A slim robot gripper needs a plate that stays on the arm while the gripper comes off. Datum: centre of the arm's flange, on its face; x runs along the gripper.

- Arm side: ISO 9409-1-50-4-M6, with a 31.5 mm pilot and a 6 mm locating pin at y = 25. The wrist is 63 mm across.
- Gripper side: the underside of a housing 143 mm long and 62 wide, into which the plate may sink.
- A motor lies low in the housing, from x = 23.5 to 63.5 and y = -28.3 to -6.3, with its underside 2.9 mm above the arm's face.
- The gripper is fixed and freed with a hand key from the arm's side, with the arm in place.
- Load: a 1.2 kg gripper with 1.8 kg held 145 mm out, in any attitude.
- 50 a year.

The screws that hold the gripper have to stand outside the 63 mm wrist, and the motor blocks one corner. Both facts shape the plate. It is 100 x 54 mm, or 58 over the lug for the pin, with a notch that starts at x = 23 and y = -2, so nothing lies under the motor. Four countersunk M4 sit at least 46.7 mm from the centre, where a key passes the wrist.

Held level, the load makes 1.8 x 9.81 x 0.145 = 2.6 N m, and about 3 with the gripper itself. That puts roughly 50 N on the worst screw, so strength is no issue, and 4 mm of 7075 is enough to sink the M4 heads.

I mill it in one piece with its spigot, 3 mm high, which centres it on the arm. The 6 mm pin is pressed in. Its hole reaches y = 28, but the plate's long edge lies at y = 27: a straight edge would leave a gap of 4.4 mm in the hole and spoil the press fit. So the plate has a lug round the pin, 16 mm wide and out to y = 31, flush with the housing's side, which leaves 3 mm of wall. I ask the housing's designer to open the pocket through that side, 16.2 mm wide, and to round its two corners there to 2.5 mm, so that they clear the lug's roots. The plate's other corners, of 5.2 mm radius, let an ordinary cutter make the matching pocket.

The part in FreeCAD (millimetres):

```python
"""Linear flange. Is bolted to the arm first; the housing is then set over it and screwed on from the arm's side."""

import math
import FreeCAD as App
import Part
from FreeCAD import Vector

CLEAR = {1.6: 1.8, 2: 2.2, 3: 3.4, 4: 4.5, 5: 5.5, 6: 6.6}
SUNK_HEAD = {2: (4.48, 1.3), 3: (6.72, 2), 4: (8.96, 2.5), 5: (11.2, 3)}  # ISO 10642: head, key
ISO_PCD = 50
ISO_PILOT = 31.5
ISO_SPIGOT = 3
ISO_PIN = 6
LEAD_IN = 0.4
SHAFT_PLAY = 0.02
LINEAR_FLANGE = [(-47, -27), (23, -27), (23, -2), (53, -2), (53, 27), (-47, 27)]
PIN_LUG = [(8, 27, 2.5), (8, 31, 1), (-8, 31, 1), (-8, 27, 2.5)]  # keeps 3 mm of wall outside the pin
LINEAR_FLANGE_T = 4
FLANGE_CORNER = 5.2
LINEAR_FLANGE_SCREWS = [(-41.5, -21.5), (-41.5, 21.5), (47, 4), (47, 21.5)]
TIGHT = 0.02
Z = Vector(0, 0, 1)


def outlined(*corners):
    """Draws a polygon through corners (x, y, radius), each of them rounded."""
    points = [Vector(x, y, 0) for x, y, r in corners]
    arcs = []
    for k, (x, y, r) in enumerate(corners):
        corner = points[k]
        back = (points[k - 1] - corner).normalize()
        ahead = (points[(k + 1) % len(points)] - corner).normalize()
        half = back.getAngle(ahead) / 2
        reach = r / math.tan(half)
        middle = (back + ahead).normalize() * (r / math.sin(half) - r)
        arcs.append((corner + back * reach, corner + middle, corner + ahead * reach))
    edges = []
    for k, arc in enumerate(arcs):
        edges.append(Part.Arc(*arc).toShape())
        edges.append(Part.LineSegment(arc[2], arcs[(k + 1) % len(arcs)][0]).toShape())
    return Part.Face(Part.Wire(edges))


def polar(r, angle):
    return r * math.cos(math.radians(angle)), r * math.sin(math.radians(angle))


def circle_of(d, first=45):
    return [polar(d / 2, first + 90 * k) for k in range(4)]


def drilled(points, way, d, depth):
    return [Part.makeCylinder(d / 2, depth, p, way) for p in points]


def countersunk(points, way, size, depth):
    head = SUNK_HEAD[size][0]
    sinks = [Part.makeCone(head / 2, size / 2, (head - size) / 2, p, way) for p in points]
    return drilled(points, way, CLEAR[size], depth) + sinks


def turned(*corners):
    """Revolves the half section (radius, z) about z."""
    points = [Vector(r, 0, z) for r, z in corners]
    section = Part.Face(Part.makePolygon(points + points[:1]))
    return section.revolve(Vector(0, 0, 0), Z, 360)


def spigot_profile(pilot, length):
    r = (pilot - SHAFT_PLAY) / 2
    return [(r - LEAD_IN, -length), (r, LEAD_IN - length), (r, 0)]


def iso_flange(body, thickness):
    """The tool's side of ISO 9409-1-50-4-M6 in the face z = 0: spigot g6, seat of the dowel, and clearance holes. Four M6 x 10 with low heads hold it on the arm."""
    spigot = turned((0, -ISO_SPIGOT), *spigot_profile(ISO_PILOT, ISO_SPIGOT), (0, 0))
    holes = drilled([Vector(x, y, 0) for x, y in circle_of(ISO_PCD)], Z, CLEAR[6], thickness)
    holes += drilled([Vector(0, ISO_PCD / 2, 0)], Z, ISO_PIN - TIGHT, thickness)
    return body.fuse(spigot).removeSplitter().cut(holes)


def linear_flange_outline():
    plate = [(x, y, FLANGE_CORNER) for x, y in LINEAR_FLANGE]
    return outlined(*plate[:-1], *PIN_LUG, plate[-1])  # the lug stands on the last long edge


flange = linear_flange_outline().extrude(Z * LINEAR_FLANGE_T)
flange = iso_flange(flange, LINEAR_FLANGE_T)
flange = flange.cut(countersunk([Vector(x, y, 0) for x, y in LINEAR_FLANGE_SCREWS], Z, 4, LINEAR_FLANGE_T))

result = flange
Part.show(result)
```
